- Sits on the end of a sewing machine's main shaft and carries the pin that drives needle and thread lever.
- Datum: the shaft's axis and the end face of its bearing bush, on which the crank runs.
- The shaft is 15 mm thick and ends 22 mm out from the bush. It has a flat 0.5 mm deep and 8 mm long, centred 6.5 mm out, on the side away from the pin.
- The pin's shank is 8 mm thick, parallel to the shaft and 12.5 mm off it. It reaches in to 13 mm from the bush and has a flat centred 17.5 mm out, which faces the way the pin travels and sets the pin's angle.
- A ball bearing on the pin begins 23.1 mm from the bush.
- Other levers swing past, so nothing may reach beyond 24 mm from the axis.
- Up to 2,500 rpm; 130 N on the pin, which also twists its shank with 1.2 N m; drive torque 1.8 N m.
- Yearly need: 2,000.

A crank for one pin is mostly a round body, so it is turned from C45 bar. The web is 40 mm across and 11 mm thick; a 28 mm hub behind it runs on the bush with 0.1 mm of play.

Beside the pin the web is milled down to 24 mm width. The full half disc on the other side remains as a counterweight and balances part of the pin's load.

The pin's bore is 9.5 mm deep. An M5 screw bears on the shank's flat from the side and takes the 1.2 N m of twist, which a plain bore would not hold. An M6 screw in the hub sits on the shaft's flat.

The weak place is the wall between the two bores: 12.5 - 4 - 7.5 = 1 mm. The shaft fills the larger bore behind it. The outer wall is 3.5 mm.

The model, in OpenSCAD:

```openscad
// Needle crank. With its counterweight.
// z = 0 is the web's outer face, 22.5 mm out from the bush, and z runs toward the bush.
// The pin lies on +x; the crank turns from +x toward +y.

$fn = 96;

END_PLAY = 0.1;
HEAD_WALL = 150;
MAIN_D = 15;
CRANK_WEB = 11;
CRANK_SOCKET = 9.5;
CRANK_FLANK = 12;
CRANK_X = 127.5;
TAKE_UP_R = 12.5;
CRANK_SCREW = [6, 16, 180];
CRANK_PIN_SCREW = [5, 5, 90];
eps = 0.01;

// A plan outline from its rear half.
module both_sides(half) {
    n = len(half);
    polygon(concat(
        [for (p = half) [p[0], -p[1]]],
        [for (i = [n - 1 : -1 : 0]) half[i]]
    ));
}

// Rounds the inner corners of an outline.
module fillet_inner(r) {
    offset(r = -r) offset(delta = r) children();
}

// A round bar with chamfered outer edges.
module bar(d, start, end, edge) {
    r = d / 2;
    rotate_extrude()
        polygon([
            [0, start], [r - edge, start], [r, start + edge],
            [r, end - edge], [r - edge, end], [0, end]
        ]);
}

// A radial hole from the z axis outward, for a set screw.
module side_hole(screw, reach = 45) {
    rotate([0, 0, screw[2]])
        translate([0, 0, screw[1]])
            rotate([0, 90, 0])
                cylinder(d = screw[0], h = reach);
}

module crank() {
    difference() {
        union() {
            linear_extrude(CRANK_WEB)
                intersection() {
                    circle(d = 40);
                    fillet_inner(6.5)
                        both_sides([[-23, 23], [-4, 23], [7.5, CRANK_FLANK], [23, CRANK_FLANK]]);
                }
            bar(28, CRANK_WEB - 1, HEAD_WALL - END_PLAY - CRANK_X, 0.5);
        }
        translate([0, 0, -eps])
            cylinder(d = MAIN_D, h = 23 + eps);
        translate([TAKE_UP_R, 0, -eps])
            cylinder(d = 8, h = CRANK_SOCKET + eps);
        translate([TAKE_UP_R, 0, 0])
            side_hole(CRANK_PIN_SCREW);
        side_hole(CRANK_SCREW);
    }
}

crank();
```
